Inside a robot's wrist casting, a 6306 ball bearing (72 mm outside, 19 mm wide) sits in a blind-shouldered seat, and the bevel gear next to it pushes it out of that seat with up to 630 N; this part keeps it in. The bearing's rear face is flush with a flat, machined face of Ø112, and the casting behind that face is deep enough to be tapped. A rotating shaft of Ø38 passes through the middle and is already in place when the part is fitted from its far end, and the bearing's inner ring and seal must not be touched; 20 pieces cover a year.

A flat ring is enough, since bearing and casting lie flush. I laser cut it from 4 mm S235 and blacken it.

The Ø64 bore overlaps the outer ring by 4 mm all round, stays clear of the seal and the inner ring, and slides over the Ø38 shaft, so the ring needn't be split. The outside is Ø106, which leaves 3 mm all round in the machined face.

Three M6 screws on Ø90 share the push at 210 N each, far below what they can hold. Three also seat evenly on a plate that isn't perfectly flat. The Ø6.6 holes keep 9.7 mm of metal towards the bore, where the plate bends, and 4.7 mm towards the rim.

CAD program (CadQuery, mm):

```python
"""Bearing retainer."""

import cadquery as cq

CLEAR = {3: 3.4, 4: 4.5, 5: 5.5, 6: 6.6, 8: 9, 10: 11, 12: 13.5, 16: 17.5, 20: 22}
SHEET_T = 4
RETAINER = (64, 106)
SCREW_CIRCLE, SCREW_COUNT, FIRST_SCREW = 90, 3, 90

result = (
    cq.Workplane("XY")
    .circle(RETAINER[1] / 2)
    .circle(RETAINER[0] / 2)
    .extrude(SHEET_T)
    .cut(
        cq.Workplane("XY")
        .polarArray(SCREW_CIRCLE / 2, FIRST_SCREW, 360, SCREW_COUNT)
        .circle(CLEAR[6] / 2)
        .extrude(SHEET_T)
    )
)
```
